A robot's arm link pivots on this part, which also houses the reducer of the elbow's drive. All distances are along the shoulder axis from the link's mid-plane. The link's hub ends at 20 mm, with a 50 mm bore 10 mm deep and six M5 threads on a 58 mm circle. A ball bearing 70x90x10 lies from 24 to 34 mm in a fixed plate that ends at 35 mm. A drawn-cup needle bearing, 47 mm outside, lies from 14 to 26 mm and takes 4.8 kN from a 40 mm shaft. The reducer's cup, 63.2 mm across, turns between 43 and 76 mm. Its fixed ring, 85 mm across, lies from 66 to 76 mm, with twelve M4 screws on a 75 mm circle and 195 N·m at peak. A cap with an 88 mm spigot closes the end at 78 mm with six M3 screws on a 94 mm circle. Outdoors; 30 a year.

Pivot, needle seat and reducer seat must share one axis, so they are one piece, turned from a 6061-T6 slug. The trunnion is turned first and then held in soft jaws for the large end.

A 49.98 mm pilot enters the hub. Its wall round the needle bearing is only 1.5 mm, but the hub's bore backs it. The needle seat is 46.96 mm, the tight fit that a drawn cup wants in light metal. The 70 mm journal ends at a 75 mm shoulder that meets only the inner ring, and the 100 mm body starts 1 mm clear of the fixed plate.

Six M5 heads are sunk 5 mm, flush with the inner floor at 40 mm, so the cup turns 3 mm above them. A 68 mm bore leaves 2.4 mm round the cup. The ring's twelve M4 threads each see 195 / (12 × 0.0375) = 433 N.

The model, in CadQuery:

```python
"""Reducer barrel."""

import math
import cadquery as cq

PITCH = {2: 0.4, 2.5: 0.45, 3: 0.5, 4: 0.7, 5: 0.8, 6: 1, 8: 1.25, 12: 1.5, 15: 1, 16: 1, 22: 1}
CLEAR = {2: 2.4, 2.5: 2.9, 3: 3.4, 4: 4.5, 5: 5.5, 6: 6.6, 8: 9}
CAP_BORE = {2: 4.3, 3: 6, 4: 8, 5: 9, 6: 11, 8: 14}
LEAD_IN = 0.5
SNUG = 0.01


def ring_of(pitch_circle, count, start=0):
    """Points on a bolt circle."""
    return [polar(pitch_circle / 2, start + 360 * k / count) for k in range(count)]


def polar(r, degrees):
    return r * math.cos(math.radians(degrees)), r * math.sin(math.radians(degrees))


link_w = 40
barrel_d = 100
hub_screws = ring_of(58, 6, 30)
reducer_screws = ring_of(75, 12)
barrel_cap_screws = ring_of(94, 6)


def top(body, z):
    """A face at height z that looks up."""
    return body.copyWorkplane(cq.Workplane("XY", origin=(0, 0, z)))


def lathe_points(profile):
    """A turned outline of (diameter, z) or (diameter, z, chamfer) as plain (radius, z) corners."""
    points, out = [cq.Vector(p[0] / 2, p[1]) for p in profile], []
    for k, (p, at) in enumerate(zip(profile, points)):
        neighbours = (points[k - 1], points[(k + 1) % len(points)])
        out += [at + (n - at).normalized() * p[2] for n in neighbours] if len(p) > 2 else [at]
    return [(round(p.x, 4), round(p.y, 4)) for p in out]


def tap(plane, points, size, depth):
    """A blind thread, with its core hole two pitches deeper."""
    core, end = size - PITCH[size], depth + 2 * PITCH[size]
    return plane.pushPoints(points).cboreHole(core, size, depth, end)


def counterbore(plane, points, size, depth, sunk):
    return plane.pushPoints(points).cboreHole(CLEAR[size], CAP_BORE[size], sunk, depth)


link_half = link_w / 2
trunnion = [(49.98, 14, LEAD_IN), (49.98, link_half), (70 + SNUG, link_half, LEAD_IN), (70 + SNUG, 34), (75, 34), (75, 36)]
spline_z = (41, 66, 76)  # the flexspline's boss, and both faces of the circular spline
needle_seat = 46.96  # R6, as a drawn cup wants it in light metal
reducer_barrel_profile = [(needle_seat, 14, LEAD_IN), *trunnion, (barrel_d, 36, 1), (barrel_d, 78), (88, 78, LEAD_IN), (88, 72), (85, 72, LEAD_IN), (85, spline_z[1]), (68, spline_z[1]),
                          (68, 40), (42, 40), (42, 26), (needle_seat, 26)]

body = cq.Workplane("XZ").polyline(lathe_points(reducer_barrel_profile)).close().revolve(360, (0, 0, 0), (0, 1, 0))
body = counterbore(top(body, 40), hub_screws, 5, 20, 5)
body = tap(top(body, spline_z[1]), reducer_screws, 4, 11)
body = tap(top(body, 78), barrel_cap_screws, 3, 7)

result = body
```
